Between the dust tub and the lid of a robot vacuum's bin, a frame carries the filters, lifts away with the lid and comes off it by thumb for washing; 100,000 a year. Taking the tub's rim as height 0 and its front edge as y = 0, the bin is 140 mm wide and 98 deep with its rear corners cut by a 149 mm radius centred at y = −50, all corners are then rounded by 6 mm, the lid's rim is at 4.4, and a 2 mm foam seal squeezed by 30% goes on each face of the frame. The stack, centred at y = 49, is a 0.5 mm mesh, 3 mm of foam and a 110 × 46 × 7 mm pleated cassette ringed by 3 mm foam, held down by lid ribs at 10.7; ledges on the lid's sides, each between two cheeks 8.2 mm apart, stand out 0.85 mm with their tops at 13.6, at y = 16 and 66 on the left and 41 on the right, the bay's walls are 75 mm from the middle, and suction reaches 1,500 Pa.

The frame is washed and clipped often but lightly loaded, so ABS, injection moulded, is enough.

Two squeezed seals take 2.8 of the 4.4 mm between the rims and leave 1.6 mm for the plate. It has the bin's full outline, so both rims press squarely on the foam; only the clips' windows take up to 0.6 mm off its edge, and leave 1.8 of the rims' 2.4 mm to bear there.

A collar of 114.2 × 50.2 mm inside squeezes the cassette's foam ring from 3 to 2.1 mm, which stops dust going round the filter. Its floor lies just low enough for the whole stack to end at the lid's ribs. Four windows of 24.5 × 40 mm leave 77% of the filter's face open, and the 2 mm bars between them carry the mesh.

Three clips, 1.4 mm thick at the root, catch the lid's ledges. Each bends about 0.75 mm over 10.6 mm: 1.5 × 1.4 × 0.75 / 10.6² = 1.4% strain, fit for repeated use. A window through the plate under each barb lets the mould form it without a slide.

The part in CadQuery (millimetres):

```python
"""Filter frame. Three clips hold it to the lid; a thumb frees them.

Heights count from the floor, x and y from the robot's axis: the tub's rim is at z = 46.4 and its front edge at y = 50. The front is -y, the robot's left is +x.
"""

import math
import cadquery as cq

R = 160
HEIGHT = 70
DRAFT = 1
SMALL_COVE = 0.8
SHUT_OFF = 3.2                            # degrees at which the halves of a mould shut on each other
BIN_Y = 50
BIN_REAR = 148
BIN_HALF = 70
R_BIN = 149
Z_TUB = 46.4
GASKET = 3
THIN_GASKET = 2
SQUEEZED = 0.7
FILTER, FILTER_Y, Z_FRAME, FRAME_T = (110, 46), 99, 45, 1.6
Z_PLATE = Z_TUB + SQUEEZED * THIN_GASKET                                  # the filter frame lies between tub and lid, with a seal on each face
FRAME_CLIPS, Z_CLIP = [(1, 66), (1, 116), (-1, 91)], 60                   # side and y


def lean(rise):
    """How far a shut-off leans over this height."""
    return rise * math.tan(math.radians(SHUT_OFF))


def bin_outline():
    return (
        cq.Sketch()
        .push([(0, (BIN_Y + BIN_REAR) / 2)])
        .rect(2 * BIN_HALF, BIN_REAR - BIN_Y)
        .reset()
        .circle(R_BIN, mode="i")
        .vertices()
        .fillet(6)
    )


Z_MESH = Z_FRAME + FRAME_T
MESH, FOAM, PLEATS = 0.5, 3, 7
Z_FILTER_TOP = Z_MESH + MESH + FOAM + PLEATS
COLLAR_GAP = SQUEEZED * GASKET


def filter_outline(grow):
    return cq.Sketch().rect(FILTER[0] + 2 * grow, FILTER[1] + 2 * grow).vertices().fillet(1 + grow)


def downward(z):
    """A workplane at the filter's centre that extrudes toward the floor."""
    return cq.Workplane(cq.Plane((0, FILTER_Y, z), (1, 0, 0), (0, 0, -1)))


CLIP_UNDER = [(0.1, Z_CLIP), (0.95, Z_CLIP), (1.15, Z_PLATE + FRAME_T)]        # a clip's barb and inner face


def at_clip(profile, side, y):
    """A profile in (distance from the bin's side, z) at a clip; its sides lean."""
    sides = (
        cq.Workplane("XY", origin=(0, y, Z_PLATE))
        .rect(R, 8.3)
        .extrude(HEIGHT - Z_PLATE, taper=SHUT_OFF)
    )
    return (
        cq.Workplane("XZ", origin=(0, y, 0))
        .polyline([(side * (BIN_HALF + out), z) for out, z in profile])
        .close()
        .extrude(5, both=True)
        .intersect(sides)
    )


x, top = BIN_HALF, Z_PLATE + FRAME_T
clip = [(1.15, top - 0.5), (2.55, top - 0.5), (2.2, Z_CLIP + 2.6), (1.1, Z_CLIP + 2.6), (0.1, Z_CLIP + 0.5), *CLIP_UNDER]
# The room under each barb, down through the plate.
clip_window = [(0.1 - lean(Z_CLIP - Z_PLATE), Z_PLATE), *CLIP_UNDER, (1.15, Z_PLATE)]
collar = filter_outline(COLLAR_GAP + 1.7)

# plate, with a tab under each clip
tabs = (
    cq.Workplane("XY", origin=(0, 0, Z_PLATE))
    .pushPoints([(side * (x + 0.1), y) for side, y in FRAME_CLIPS])
    .box(6.2, 14, FRAME_T, centered=(True, True, False))
    .edges("|Z")
    .fillet(1.5)
)
frame = (
    cq.Workplane("XY", origin=(0, 0, Z_PLATE))
    .placeSketch(bin_outline())
    .extrude(FRAME_T)
    .union(tabs)
)

# collar below and above the plate, with a fillet round its upper foot
frame = frame.union(downward(Z_PLATE).placeSketch(collar).extrude(Z_PLATE - Z_FRAME, taper=DRAFT))
frame = frame.union(
    cq.Workplane("XY", origin=(0, FILTER_Y, top))
    .placeSketch(collar)
    .extrude(Z_FILTER_TOP - 0.5 - top, taper=DRAFT)
)
frame = frame.edges(
    cq.selectors.BoxSelector(
        (-60, FILTER_Y - 28, top - 0.1), (60, FILTER_Y + 28, top + 0.1), boundingbox=True
    )
).fillet(SMALL_COVE)

for side, y in FRAME_CLIPS:
    frame = frame.union(at_clip(clip, side, y))

# room for the filter, and the openings under its mesh
frame = frame.cut(
    downward(Z_FILTER_TOP)
    .placeSketch(filter_outline(COLLAR_GAP))
    .extrude(Z_FILTER_TOP - Z_MESH, taper=DRAFT)
)
frame = frame.cut(
    cq.Workplane("XY", origin=(0, FILTER_Y, Z_FRAME))
    .rarray(26.5, 1, 4, 1)
    .box(24.5, FILTER[1] - 6, FRAME_T, centered=(True, True, False))
    .edges("|Z")
    .fillet(2)
)

for side, y in FRAME_CLIPS:
    frame = frame.cut(at_clip(clip_window, side, y))

result = frame
```
